This is the hub of a hand-swung lifting arm; it turns on a fixed upright spindle.

- Heights run from the underside of the lower bearing.
- Lower bearing: tapered, 45 x 68 x 15 mm, from 0 to 15. Its cage stands out a little past the outer ring's inner side. Under it the spindle has a 55 mm seal land, down to a 64 mm collar at -13.
- Upper bearing: tapered, 35 x 62 x 18 mm, from 59 to 77. A 52 mm slotted nut sits on it up to 85, and a 45 mm seal land runs on to 98.
- The arm is a steel tube, 60 mm wide and 80 mm high, which meets the hub's side with its centreline at 39.
- Load: about 12.5 kN sideways and 1.2 kN down.
- Cement dust outside. The bearings must be greasable and replaceable.
- 300 a year.

I make it from thick S355 tube, which welds to the arm: 76 mm outside and 107 mm long. That overlaps the 80 mm high arm tube by 9 mm below and 18 mm above, so the weld runs all round.

Each end has one straight bore for bearing and seal together. The lower is 68 mm and 25 deep, for a 55 x 68 x 8 seal. The upper is 62 mm and 38 deep, since the nut sits in it too. Both are 0.03 mm under size for a press fit. The 56 mm waist between them gives each outer ring its shoulder.

Welding the arm on pulls a thin ring out of round, so the hub is turned first and the seats are bored in the finished weldment.

A relief, 62 mm across and 4 mm deep behind the lower ring, clears its cage and bares its edge for a puller. One tapped M6 hole between the bearings takes a grease nipple. It lies at the arm's own height, where the tube covers 52° of the hub to each side of its centreline, so the arm is welded on 75° round from the hole.

The part in CadQuery (millimetres):

```python
"""Head. z = 0 is its lower end, 10 mm below the lower bearing's underside; the arm leaves 75 degrees clockwise from +X, seen from above."""

import cadquery as cq

LEAD_IN = 0.5
PRESS = 0.03
M6 = (6, 1)  # d, pitch
HEAD_D, HEAD_BOTTOM, HEAD_TOP = 76, 1883, 1990
LOWER_BEARING = (45, 68, 15)  # bore, d, width
HEAD_BEARING = (35, 62, 18)
HEAD_SEATS, HEAD_WAIST = (25, 38), 56  # depth from below and from above
CAGE_ROOM = (62, 4)  # behind the lower bearing's outer ring: clears its cage, and bares the ring's edge for a puller
HEAD_L = HEAD_TOP - HEAD_BOTTOM
NIPPLE_H = 48


def bearing_housing(d, length, bearings, seats, waist, press=PRESS):
    """A sleeve with a seat at each end and a shoulder between them; bearings and seats: below, above."""
    lower, upper = (bearing_d - press for _, bearing_d, _ in bearings)
    return (
        cq.Workplane("XY")
        .circle(d / 2)
        .circle(waist / 2)
        .extrude(length)
        .faces("<Z").workplane().hole(lower, seats[0])
        .faces(">Z").workplane().hole(upper, seats[1])
        .faces("<Z or >Z").edges(cq.selectors.RadiusNthSelector(-1)).chamfer(1)
        .faces("<Z").edges(cq.selectors.RadiusNthSelector(0)).chamfer(LEAD_IN)
        .faces(">Z").edges(cq.selectors.RadiusNthSelector(0)).chamfer(LEAD_IN)
    )


part = bearing_housing(HEAD_D, HEAD_L, (LOWER_BEARING, HEAD_BEARING), HEAD_SEATS, HEAD_WAIST)

cage_room = (
    cq.Workplane("XY", origin=(0, 0, HEAD_SEATS[0]))
    .circle(CAGE_ROOM[0] / 2)
    .extrude(CAGE_ROOM[1])
)
nipple_hole = (
    cq.Workplane("YZ", origin=(0, 0, NIPPLE_H))
    .circle(M6[0] / 2)  # for the grease nipple
    .extrude(HEAD_D)
)

result = part.cut(cage_room).cut(nipple_hole)
```
